When a subsea vehicle hangs from its hook, four sloping members carry the load from beams under the deck down to bars in the floor. Each must meet these points:
- The lower end is welded on the flat top of a bar 40 wide, 32 above the ground and 362 from the vehicle's centreline.
- The upper end is welded to the flat underside of a beam 40 wide, 345 above the ground and 159 from the centreline.
- Pull along the member: 2.2 kN at three times the vehicle's weight.
- Electric leads of 6 and 8 mm and oil hoses of 8 mm are tied along it and must not chafe.
- It stays in seawater down to 1500 m, and no closed space may hold air.

The yearly need is 80.

The two ends are 313 apart in height and 203 sideways, so the member leans 33° and is 373 long on its axis. I saw it from 12 mm round bar in stainless 316, which welds readily and needs no coating. Bare 316 can pit in seawater under ties and leads, so the welded frame carries a zinc anode, which must be renewed before it is spent. A tube would weigh less but shut in air at 15 MPa outside.

Both ends are mitred parallel to each other, so that they sit flat on the horizontal faces, with an even gap for the weld all round. Each foot is then an ellipse about 14 long and 12 wide, well inside the 40 mm faces.

The pull gives 2200 / 113 = 19 MPa, so strength does not set the diameter. The spare section gives stiffness: as a pinned strut the rod would buckle only near 14 kN. A round surface has no edge to rub the leads and hoses, and ties pull down evenly on it.

CAD program (CadQuery, mm):

```python
"""Diagonal, drawn upright: its axis is z and the origin is its middle. In the vehicle it leans by DIAGONAL_LEAN."""

import math
import cadquery as cq

DECK_Z = 375
BEAM_THICK = 12
BEAM_Z = 20
BEAM_TOP = BEAM_Z + BEAM_THICK
BOX_HEIGHT = 30
BOX_Z = DECK_Z - BOX_HEIGHT
DIAGONAL_D = 12
DIAGONAL_LEAN = 33
DIAGONAL_LENGTH = (BOX_Z - BEAM_TOP) / math.cos(math.radians(DIAGONAL_LEAN))

between = (
    cq.Workplane("XY")
    .box(2 * DIAGONAL_LENGTH, 2 * DIAGONAL_D, BOX_Z - BEAM_TOP)
    .rotate((0, 0, 0), (0, 1, 0), DIAGONAL_LEAN)
)

rod = (
    cq.Workplane("XY")
    .cylinder(DIAGONAL_LENGTH + 2 * DIAGONAL_D, DIAGONAL_D / 2)
    .intersect(between)  # both ends are mitred
)

result = rod
```
